Under the thin upper nose shell of a search drone, something must carry the battery hatch, seal it against showers and let a pack 88 mm wide and 150 mm long pass. With the rear edge of the opening on the centreline as datum, the opening runs 212 mm forward, is about 121 mm wide at the rear and 110 mm wide 144 mm ahead, and the shell ends in a rounded nose at 224 mm; the hatch closes on a foam strip 2.5 mm wide, to be squeezed from 1.5 to 1 mm, and brings an 18 mm wide hook that grips under the front edge and two magnets, 6 mm across and 2 mm thick, 18 mm ahead of the datum and 52.5 mm to either side. Foam and suction lift the hatch with about 11 N, a compass sits 182 mm ahead of the datum, and 50 frames are needed a year.

The frame follows a doubly curved shell and has to be non-magnetic near the compass. Sintered PA12 does both, with no mould for 50 a year.

It is a lip 1.8 mm thick, bonded under the shell. It reaches 5 mm outside the opening for the bond and 5 mm inside it for the hatch, which leaves the 88 mm pack at least 95 mm between the lips, and about 90 mm between the magnets' cups.

A gutter 2.8 mm wide and 0.85 mm deep keeps the foam in place. When the magnets meet, the hatch stands 0.15 mm above the lip, as much as the bond line is thick, which leaves the foam its 1 mm. The lip runs on unbroken at the front, so the hook can grip anywhere along its 18 mm. Only the rear has magnets, about 170 mm from the compass.

Each magnet sits in a cup with a 1 mm floor. The cup's mouth is 7.2 mm wide, so the hatch's own magnet enters with 0.6 mm of play on each side.

Ahead of the opening only 12 mm of shell is left. There the frame widens into a lining of the whole upper nose, which backs the thin sheet.

CAD program (FreeCAD, mm):

```python
"""Nose hatch frame.

The origin is on the wing's chord plane, 156 behind the brief's datum (the opening's rear edge is at y = -156); x runs to the left, y aft and z up.
"""

import math

import FreeCAD as App
import Part
from FreeCAD import Vector

GLUE = 0.15
SKIN = 0.95
INNER = SKIN + GLUE  # depth of whatever is bonded under the skin
CREASE_X = 150
SEAM_X = 332
NOSE_Y, LEAD_Y, TRAIL_Y, TAIL_Y, CONE_END_Y = -380, -170, 198, 222, 293
EDGE = 1.2  # half of the trailing edge's thickness
LEAD = ((-15, -378), (0, NOSE_Y), (15, -378), (30, -371), (44, -358), (56, -338), (66, -311), (77, -278), (90, -244), (106, -213), (127, -187), (CREASE_X, LEAD_Y))
TRAIL = ((-40, 232), (0, 236), (40, 232), (60, TAIL_Y), (80, 210), (108, 202), (CREASE_X, TRAIL_Y), (SEAM_X, TRAIL_Y))
AEROFOIL = ((0, 0, 0), (2, 9, 8), (6, 16, 9), (12, 22, 5), (20, 25, 2), (27, 25, 1),
            (40, 21, 4), (50, 16, 7), (62, 10, 10), (75, 4, 9), (87, 1.5, 5), (100, 0, 0))
BODY = ((NOSE_Y, 1, 0, 3), (-372, 26, 5, 3), (-357, 44, 14, 3.5), (-338, 55, 22, 4), (-305, 67, 32, 4),
        (-255, 83, 41, 4), (-200, 92, 47, 4.5), (-150, 94, 49, 4.5), (-90, 94, 47, 4.5), (15, 92, 38, 4),
        (100, 86, 31, 3.3), (170, 70, 26, 2.8), (TAIL_Y, 52, 24, 2.4), (250, 42, 23, 2.4), (CONE_END_Y, 30, 21, 2.4))
HATCH = ((61, -156, 12), (56, -300, 150), (43, -350, 30), (15, -368, 30))
HATCH_GAP, LIP, LIP_THICK = 0.6, 5, 1.8
GASKET_AT = 2.3
GASKET_WIDE = 2.5
GASKET_HIGH = 1
MAGNET_D, MAGNET_H = 6, 2
MAGNETS = ((52.5, -174), (-52.5, -174))


def slopes(rows, column):
    rates = [(b[column] - a[column]) / (b[0] - a[0]) for a, b in zip(rows, rows[1:])]
    return [rates[0], *(2 * p * q / (p + q) if p * q > 0 else 0 for p, q in zip(rates, rates[1:])), rates[-1]]


def curve(rows, at, column=1):
    """A fair curve through a column of a table, which never overshoots its rows."""
    rates = slopes(rows, column)
    k = min(max(sum(row[0] <= at for row in rows) - 1, 0), len(rows) - 2)
    step = rows[k + 1][0] - rows[k][0]
    t = min(max((at - rows[k][0]) / step, 0), 1)
    return ((1 + 2 * t) * rows[k][column] + t * step * rates[k]) * (1 - t) ** 2 + ((3 - 2 * t) * rows[k + 1][column] + (t - 1) * step * rates[k + 1]) * t * t


ROUND_NOSED = tuple((math.sqrt(row[0] / 100), *row[1:]) for row in AEROFOIL)


def aerofoil(u):
    """Height of the section at the share u of its chord."""
    return curve(ROUND_NOSED, math.sqrt(u)) + EDGE * u


def edges_at(x):
    """Leading and trailing edge of the centre section."""
    return curve(LEAD, abs(x)), curve(TRAIL, abs(x))


def hump(x, y, half):
    return curve(BODY, y, 2) * max(1 - (abs(x) / half) ** curve(BODY, y, 3), 0) ** 1.5


def height(x, y):
    """Distance of the upper surface from the chord plane: wing and body, blended."""
    lead, trail = edges_at(x)
    u = min(max((y - lead) / (trail - lead), 0), 1)
    fairing = max(1 - (x / CREASE_X) ** 2, 0) ** 2 * curve(ROUND_NOSED, math.sqrt(u), 2)
    return math.hypot(aerofoil(u) + fairing, hump(x, y, curve(BODY, y)))


def on_skin(x, y):
    """The placement that touches the skin there, its z pointing out."""
    lean_x, lean_y = (height(x + dx, y + dy) - height(x - dx, y - dy) for dx, dy in ((0.5, 0), (0, 0.5)))
    x_dir = Vector(1, 0, lean_x)
    z_dir = Vector(-lean_x, -lean_y, 1)
    return App.Placement(Vector(x, y, height(x, y)), App.Rotation(x_dir, z_dir.cross(x_dir), z_dir, "ZXY"))


def section(x, depth):
    """Half a section at x, depth under the outside, closed 4 past the chord plane."""
    def spot(x, s):
        lead, trail = edges_at(x)
        y = lead + (trail - lead) * s * s * (2 - s)
        return Vector(x, y, height(x, y))

    points = []
    for s in (k / 36 for k in range(37)):
        along = spot(x, min(s + 0.002, 1)) - spot(x, max(s - 0.002, 0))
        across = Vector(1, 0, 0) if abs(x) >= CREASE_X else spot(x + 0.2, s) - spot(x - 0.2, s)
        points.append(spot(x, s) - across.cross(along).normalize() * depth)
    slant = edges_at(x + 0.5)[1] - edges_at(x - 0.5)[1]
    points[-1] = Vector(x, edges_at(x)[1] - depth * math.hypot(1, slant), points[-1].z)  # the trailing edge is closed, as its bond face
    first, last = points[0], points[-1]
    foot = [last, Vector(last.x, last.y, -4), Vector(first.x, first.y, -4), first]
    return points, foot


def section_wire(x, depth):
    points, foot = section(x, depth)
    spline = Part.BSplineCurve()
    spline.interpolate(Points=points, Parameters=[float(k) for k in range(len(points))])
    return Part.Wire([spline.toShape(), *(Part.LineSegment(a, b).toShape() for a, b in zip(foot, foot[1:]))])


def body_loft(depth):
    """Half of the blended body, from crease to crease."""
    return Part.makeLoft([section_wire(CREASE_X * k / 20, depth) for k in range(-20, 21)], True, False, False, 8)


def hatch_plan(grow=0):
    """The opening of the hatch, its rounded outline moved out by grow."""
    corners = [*((-x, y, radius) for x, y, radius in HATCH), *HATCH[::-1]]
    arcs = []
    for before, (x, y, radius), after in zip([corners[-1], *corners], corners, [*corners[1:], corners[0]]):
        corner = Vector(x, y, 0)
        back = (Vector(before[0], before[1], 0) - corner).normalize()
        ahead = (Vector(after[0], after[1], 0) - corner).normalize()
        half = back.getAngle(ahead) / 2
        centre = corner + (back + ahead).normalize() * (radius / math.sin(half))
        reach = radius / math.tan(half)
        arcs.append([centre + (p - centre).normalize() * (radius + grow)
                     for p in (corner + back * reach, corner, corner + ahead * reach)])
    edges = []
    for arc, following in zip(arcs, [*arcs[1:], arcs[0]]):
        edges.append(Part.Arc(*arc).toShape())
        edges.append(Part.LineSegment(arc[-1], following[0]).toShape())
    return Part.Face(Part.Wire(edges))


def gasket_track(wide):
    return hatch_plan(wide / 2 - GASKET_AT).cut(hatch_plan(-wide / 2 - GASKET_AT))


def hatch_frame():
    """The lip that hatches lie on, bonded under the shell, with a gutter for the gasket and a cup for each magnet."""
    up = Vector(0, 0, 80)
    frame = hatch_plan(LIP).extrude(up)
    nose = Part.makeBox(CREASE_X + 20, 190, 80, Vector(-(CREASE_X + 20) / 2, NOSE_Y - 190 / 2, 0))  # lines the whole nose
    frame = frame.fuse(nose).removeSplitter()
    frame = frame.cut(hatch_plan(-LIP).extrude(up))
    frame.translate(Vector(0, 0, 2))
    frame = frame.common(body_loft(INNER))
    frame = frame.cut(body_loft(INNER + LIP_THICK))

    seat = INNER + 2 * MAGNET_H
    for spot in MAGNETS:
        place = (on_skin(*spot) * App.Placement(Vector(0, 0, -seat), App.Rotation())).toMatrix()
        cup = Part.makeCylinder(5.6, seat - 0.9, Vector(0, 0, -1))
        pocket = Part.makeCylinder(MAGNET_D / 2 + 0.08, 8)
        mouth = Part.makeCylinder(MAGNET_D / 2 + HATCH_GAP, 8, Vector(0, 0, MAGNET_H - 0.2))
        frame = frame.fuse(cup.transformed(place))
        frame = frame.cut(pocket.transformed(place))
        frame = frame.cut(mouth.transformed(place))

    gutter = gasket_track(GASKET_WIDE + 2 * GLUE).extrude(up)
    frame = frame.cut(gutter.cut(body_loft(SKIN + GASKET_HIGH)))
    return frame.removeSplitter()


result = hatch_frame()
Part.show(result)
```
